- 18,000 a year, two for each planet gear of a gearbox.
- Keeps the gear's faces off the carrier's cheeks and shuts loose needles into the gear's bore.
- Sits on a 10.23 pin.
- Gear: 14.24 bore with 0.2 chamfers, ground faces, 21.8 wide, turning at up to 2,133 rpm. Needles 2 mm thick, as long as the gear is wide.
- Cheeks: flat, 24 apart, reaching 8.3 from the pin's axis on the narrowest side. Gear and both washers need some end play between them.
- Thrust is small, since the gear's two tooth thrusts cancel. Greased.

This is a flat ring in large numbers, so it is pierced and blanked in one stroke of a compound die, which keeps bore and rim concentric. The strip is spring steel, already hardened, so a thin ring needs no heat treatment that could warp it. Tumbling takes off the burr that would otherwise scrape the gear's face.

Two washers of 1 mm with the 21.8 gear fill 23.8 of the 24 gap and leave 0.2 of end play.

The 10.5 bore slips over the pin with 0.27 to spare. The 17 outside covers the needles and overlaps the gear's face by about 1.2 all round beyond the bore's chamfer. It passes the cheek's narrow side by only 0.2, so the cheek backs almost all of it.

The model, in CadQuery:

```python
"""Thrust washer."""

import cadquery as cq

WASHER_D, WASHER_BORE_D, WASHER_T = 17, 10.5, 1

washer = (
    cq.Workplane("XY")
    .circle(WASHER_D / 2)
    .circle(WASHER_BORE_D / 2)
    .extrude(WASHER_T)
)

result = washer
```
